- Sets the distance between a motor's rear bearing and its resolver rotor, and passes on the clamping force of the shaft nut.
- Datum: rear face of the bearing's inner ring, z = 0.
- Resolver rotor's sleeve starts at z = 5.5; it is 14 in outside diameter.
- Bearing inner ring: 15.1 outside diameter.
- Shaft through the middle: 9.98.
- Around it: a fixed wave spring of 20.2 bore.
- An M8 x 1 nut clamps the row; the shaft's thread relief is 6.4 in diameter.
- Turns at 11,000 r/min. The resolver rotor must not be tilted.
- 3,000 a year.

A plain ring does this job: 5.5 mm long, 10.1 mm bore, 13.5 mm outside. The outside diameter stays within both the bearing's inner ring and the resolver's sleeve, so it presses on those alone, and it clears the fixed spring by more than 3 mm all round.

Strength isn't critical. With 200 MPa in the shaft's thread relief the nut pulls 6.4 kN, which puts about 100 MPa on the ring's 63 mm². That allows free-cutting steel, turned and parted from bar.

What matters is parallel faces. A wedge-shaped ring would bend the shaft's tail when the nut is tightened and tilt the resolver rotor, so both faces are ground. The bore has 0.12 mm of play on the shaft and leaves the faces to do the aligning.

CAD program (CadQuery, mm):

```python
"""Resolver spacer."""

import cadquery as cq

REAR_BEARING = (10, 26, 8, 15.1)
REAR_BEARING_X = 95
RESOLVER_X = 108.5
SPACER_D, SPACER_BORE = 13.5, 10.1
SPACER_X = REAR_BEARING_X + REAR_BEARING[2]

spacer = (
    cq.Workplane("XY")
    .circle(SPACER_D / 2)
    .circle(SPACER_BORE / 2)
    .extrude(RESOLVER_X - SPACER_X)
)

result = spacer
```
